On a valve drive's output shaft, this part meets two fixed stops and so limits the travel to 90°, at up to 40 Nm. Heights count from the shaft's shoulder, angles anticlockwise from above with the valve shut: a 16 mm square with corners at 0° and 90°, rounded to 22 mm, rises from the shoulder, and a circlip 29.4 mm across its lugs sits at 5.6 mm. The stops cover radii of 28 to 40 mm up to 0.7 mm, with faces at 244° and 359°; a 35 mm bush housing ends at -0.3 mm, a cover lies at -2.3 mm, and a hand lever rests on the part at 7.2 mm, keyed by a 3 mm peg that reaches 1.4 mm down at 270°, 19 mm from the axis; 10,000 a year.

The stop faces are 115° apart and the travel is 90°, so the arm is 25° wide, from 244° to 269°. It reaches a radius of 40 mm at the shut face and 33 mm at the open one. It is 2.5 mm thick and runs 0.5 mm above the cover.

At the shut stop it takes 40 / 0.034 = 1,180 N, 7 mm outside the 27 mm rim. The root is 11.7 mm wide: 1,180 × 7 / (2.5 × 11.7² / 6) = 145 MPa. Steel bears that, and pressing and sintering forms arm, square hole and pockets in one tool. The part is zinc-plated.

A 40 mm recess underneath clears the bush housing, so the ring can sit on the shaft's shoulder. The square hole meets the shaft over 5.6 mm of height. Above it, a pocket 1.6 mm deep sinks the circlip below the top, so that the lever lies flat, and a 3.6 mm hole takes the lever's peg. The upper rim is serrated.

The model, in build123d:

```python
"""Stop ring. Heights here count from the valve's mounting face; the shaft's shoulder is at SQUARE_Z, 56.8 mm up."""

import math
from build123d import *

CASE_TOP = 54.5
HOUSING_TOP = 56.5
LEVER_SQUARE = 16
LEVER_CORNERS = 22
SQUARE_Z = HOUSING_TOP + 0.3
LEVER_Z = 64
RING_CLIP_Z, PEG_AT = LEVER_Z - 1.6, (0, -19)  # DIN 471 22 over the stop ring, and the peg that keys the lever
STOP_RADII = (28, 40)
STOP_ARC = 26
STOP_TOP = 57.5
STOP_ANGLES = (231, 372)


def polar(r, angle, origin=(0, 0)):
    return origin[0] + r * math.cos(math.radians(angle)), origin[1] + r * math.sin(math.radians(angle))


def outline(points, radius=0, inset=0):
    """A polygon with rounded corners, drawn in by inset."""
    with BuildSketch() as shape:
        Polygon(*points, align=None)
        if inset:
            offset(amount=-inset, kind=Kind.INTERSECTION)
        if radius:
            fillet(shape.vertices(), radius)
    return shape.sketch


def rect(x0, x1, y0, y1, radius=0):
    return outline([(x0, y0), (x1, y0), (x1, y1), (x0, y1)], radius)


def circle(d, at=(0, 0)):
    return Pos(*at) * Face(Wire.make_circle(d / 2))


def drafted(sketch, z0, z1, angle=0):
    """The sketch extruded from z0 to z1; its sides lean in by angle on the way."""
    solids = [Solid.extrude(Pos(0, 0, z0) * face, (0, 0, z1 - z0)) for face in sketch.faces()]
    if angle:
        start = Plane((0, 0, z0), z_dir=(0, 0, z1 - z0))
        solids = [s.draft([f for f in s.faces() if abs(f.normal_at().Z) < 0.01], start, angle) for s in solids]
    return solids[0] if len(solids) == 1 else Compound(solids)


def arc_band(r0, r1, a0, a1, radius=0):
    with BuildSketch() as band:
        with BuildLine():
            inner, outer = CenterArc((0, 0), r0, a0, a1 - a0), CenterArc((0, 0), r1, a0, a1 - a0)
            Line(inner @ 0, outer @ 0)
            Line(inner @ 1, outer @ 1)
        make_face()
        if radius:
            fillet(band.vertices(), radius)
    return band.sketch


def serrations():
    return outline([polar(24.5 - k % 2, 3 * k) for k in range(120)])


def lever_square(play, corners=LEVER_CORNERS):
    half = (LEVER_SQUARE + play) / 2
    return Rot(0, 0, 45) * rect(-half, half, -half, half) & circle(corners + play)


shut, wide = STOP_ANGLES[0] + STOP_ARC / 2, STOP_ANGLES[1] - STOP_ARC / 2 - 90
rim, low = STOP_RADII[0] - 1, CASE_TOP + 0.5
with BuildPart() as ring:
    with BuildSketch(Plane.XY.offset(low)):
        Circle(rim)
        add(arc_band(20, STOP_RADII[1], shut, shut + 12))
        Polygon(polar(20, shut + 12), polar(STOP_RADII[1], shut + 12), polar(33, wide), polar(20, wide), align=None)
    extrude(amount=STOP_TOP - low)
    add(drafted(circle(2 * rim - 1), STOP_TOP, STOP_TOP + 2.2, 35))  # low enough for one punch
    add(drafted(serrations(), STOP_TOP, LEVER_Z))
    add(drafted(circle(40), low, SQUARE_Z), mode=Mode.SUBTRACT)  # clears the bush's housing
    add([drafted(pocket, LEVER_Z, RING_CLIP_Z, 8) for pocket in (outline([polar(17, 22.5 + a) for a in range(0, 360, 45)]), circle(3.6, PEG_AT))], mode=Mode.SUBTRACT)  # take the circlip and the lever's peg
    add(drafted(lever_square(0.2), low, LEVER_Z), mode=Mode.SUBTRACT)

result = ring.part
```
